What keeps our walker upright on one leg is its foot. Datum: the ankle, in the leg's mid-plane, in mm.

The leg ends in a bar 4.4 wide fore and aft and 2.4 thick, which reaches 2.5 below the datum. It must be held square, with no play fore and aft. A 1.2 × 4 thread-forming screw with a 2.3 mm head can come from the inner side, into the 0.95 hole that runs through the bar's thickness at the datum. The floor is 3.5 below.

The model weighs up to 32 g. Its weight acts 13.65 inboard of the ankle, and wanders up to 9 fore and aft. It must be held by this foot alone.

Meanwhile the opposite foot swings by, lifted only 3.8 before sag. It reaches to 8.3 inboard of your ankle; from there on, stay under 2 high, and the lower the better.

Hard, dry tables. 100 a year, two on each model.

The weight lies well inboard, so the foot must reach under the body yet stay low. A rail 30 mm long carries a prong at each end, with 15 mm of support fore and aft of the ankle. The prongs end 19 mm inboard, 5.3 mm past the weight.

They are 2.3 mm wide and 1.7 mm thick at the root, but 1.4 to 1.2 mm where the opposite foot passes. The price is strength: 4 N at a tip gives 4 × 10.8 / (2.3 × 1.4² / 6) = 57 MPa, about where PLA breaks. Printing sole down lays the layers along the prongs.

The leg's end stands on the floor of a mortise. Two crush ribs, 4.36 mm apart, bite on its 4.4 mm width and take out the play. The screw draws it to the inner cheek, and its tip enters the outer one.

The part in CadQuery (millimetres):

```python
"""Foot. Origin: the ankle, in the middle of the leg; the prongs point to +y. The shank is a tenon in its socket, which keys it square."""

import math
import cadquery as cq

PUSH = 0.1  # play a side of what is pushed together; printed bores close up by most of it
LEAD = 0.3  # lead-in chamfers
CORNER = 0.4  # upright corners as the nozzle leaves them
DRILL_POINT = 118
TAPPER_L = 4
CLEAR_D = 1.4
SPOT_D = 2.7
TIP_ROOM = 0.6
ANKLE_H = 3.5  # ankle to sole
LEG_T = 2.4
SHANK_W = 4.4
TENON_L = 2.5  # the shank's square end, past the ankle
FOOT_L, RAIL_W, RAIL_T = 30, 6.4, 2
PRONG_L, PRONG_W = 15.8, 2.3
PRONG_ROOT_T, PRONG_T, PRONG_TIP_T, PRONG_ROOT_L = 1.7, 1.4, 1.2, 5  # thinner where the other foot's prong passes over it
SOCKET_L, SOCKET_W, SOCKET_OVER = 7.4, 5.4, 2.9
PAD_L, PAD_H, PAD_R, PAD_T = 3.4, 3, 1, 0.6
WELL_DEPTH = 0.6  # for the head of the ankle's screw
CRUSH_R, CRUSH_H, CRUSH_GRIP = 0.5, 0.2, 0.02  # crush ribs in the mortise: they leave the foot no play to pitch in
ANKLE_HOLE_L = TAPPER_L + TIP_ROOM
ON = (True, True, False)
SIDES = (-1, 1)


def drilled(diameter, depth):
    """What a twist drill takes out, down from z = 0."""
    point = diameter / 2 / math.tan(math.radians(DRILL_POINT / 2))
    return (
        cq.Workplane("XZ")
        .polyline([(0, 0), (0, -depth - point), (diameter / 2, -depth), (diameter / 2, 0)])
        .close()
        .revolve(360, (0, 0), (0, 1))
    )


root, mortise_l = RAIL_W / 2, SHANK_W + 2 * (CRUSH_H - CRUSH_GRIP)

rail = (
    cq.Workplane("XY", origin=(0, 0, -ANKLE_H))
    .box(FOOT_L, RAIL_W, RAIL_T, centered=ON)
    .edges("|Z and <Y")
    .fillet(CORNER)
)

prong = (
    cq.Workplane("YZ", origin=((FOOT_L - PRONG_W) / 2, root, -ANKLE_H))
    .polyline([(0, 0), (PRONG_L, 0), (PRONG_L, PRONG_TIP_T), (PRONG_ROOT_L, PRONG_T), (0, PRONG_ROOT_T)])
    .close()
    .extrude(PRONG_W / 2, both=True)
    .edges("|Z and >Y")
    .fillet(CORNER)
)

socket = (
    cq.Workplane("XY", origin=(0, 0, -ANKLE_H))
    .box(SOCKET_L, SOCKET_W, ANKLE_H + SOCKET_OVER, centered=ON)
    .edges("|Z")
    .fillet(CORNER)
)

# pad over the screw's hole
pad = (
    cq.Workplane("XZ", origin=(0, -SOCKET_W / 2, 0))
    .box(PAD_L, PAD_H, PAD_T, centered=ON)
    .edges("|Y")
    .fillet(PAD_R)
)

# mortise: the shank stands on its floor, and the screw draws it to the inner cheek
mortise = cq.Workplane("XY", origin=(0, -PUSH, -TENON_L)).box(
    mortise_l, LEG_T + 2 * PUSH, TENON_L + SOCKET_OVER, centered=ON
)

ribs = (
    cq.Workplane("XY", origin=(0, 0, -TENON_L))
    .pushPoints([(side * (SHANK_W / 2 - CRUSH_GRIP + CRUSH_R), 0) for side in SIDES])
    .circle(CRUSH_R)
    .extrude(TENON_L + SOCKET_OVER - LEAD)
)

well = cq.Workplane("XZ", origin=(0, SOCKET_W / 2, 0)).circle(SPOT_D / 2).extrude(WELL_DEPTH)
ankle_hole = (
    drilled(CLEAR_D, ANKLE_HOLE_L)
    .rotate((0, 0, 0), (1, 0, 0), -90)
    .translate((0, SOCKET_W / 2 - WELL_DEPTH, 0))
)

result = (
    rail.union(prong)
    .union(prong.mirror("YZ"))
    .union(socket)
    .union(pad)
    .cut(mortise)
    .faces(">Z")
    .edges(cq.selectors.BoxSelector((-root, -LEG_T, 0), (root, LEG_T, 2 * SOCKET_OVER)))
    .chamfer(LEAD)
    .union(ribs)
    .cut(well)
    .cut(ankle_hole)
)
```
